- Keeps a stud in the ball of a rod end on a truck's axle link.
- Datum: the ball's inboard face, flat to 21.3 mm diameter. Its 16 mm bore opens to 17 mm at the chamfer.
- The stud's end lies 0.3 mm below the datum, with an M10 thread 16 mm deep.
- A low-head M10 x 16 screw, head 16 mm across, goes through this part into the stud and pulls with about 15 kN. The ball must be clamped, not the stud's end.
- The rod end's eye tilts 24° each way. Its inner lip then comes to 9.07 mm radius at 1.58 mm above the datum.
- Exposed to mud and salt.
- 2,000 a year.

The part bridges the ball's bore and passes the screw's pull to the ball's face. It is a washer 19.5 mm across where it bears, inside the flat.

From a 0.3 mm land the side slopes in to 16 mm at the top. At the height where the tilted eye's lip passes, the radius is 8.73 mm against the lip's 9.07 mm. The 0.34 mm between them covers the 0.25 mm that the washer can sit off centre on its screw. A 20.5 mm washer with a 16.5 mm top would be at 9.09 mm there and be struck just short of full tilt; a straight side would be struck sooner.

The ring left on the ball, from 17 to 19.5 mm, takes the 15 kN at about 210 MPa.

At 2.5 mm thick it leaves about 13 mm of the screw in the stud. The head's edge is only 0.5 mm inside the rim of the ball's chamfer, so the load can pass nearly straight down, but a thin ring still wants to dish. Hence 42CrMo4 and not mild steel. The 10.5 mm hole is countersunk under the head. It is turned from bar and zinc plated.

The model, in FreeCAD:

```python
"""Stud spacer."""

import FreeCAD as App
import Part
from FreeCAD import Vector

EDGE = 0.5  # countersink's width round the hole
STUD_SPACER = (16, 2.5)
NOSE_D, NOSE_LAND = 19.5, 0.3  # bears on the ball; above the land the side slopes in, for the eye's tilt
LOWER_HOLE = 10.5

d, high = STUD_SPACER
land = Part.makeCylinder(NOSE_D / 2, NOSE_LAND)
slope = Part.makeCone(NOSE_D / 2, d / 2, high - NOSE_LAND, Vector(0, 0, NOSE_LAND))
hole = Part.makeCylinder(LOWER_HOLE / 2, high)
countersink = Part.makeCone(LOWER_HOLE / 2, LOWER_HOLE / 2 + EDGE, EDGE, Vector(0, 0, high - EDGE))
washer = land.fuse(slope).cut(hole).cut(countersink)

result = washer
Part.show(result)
```
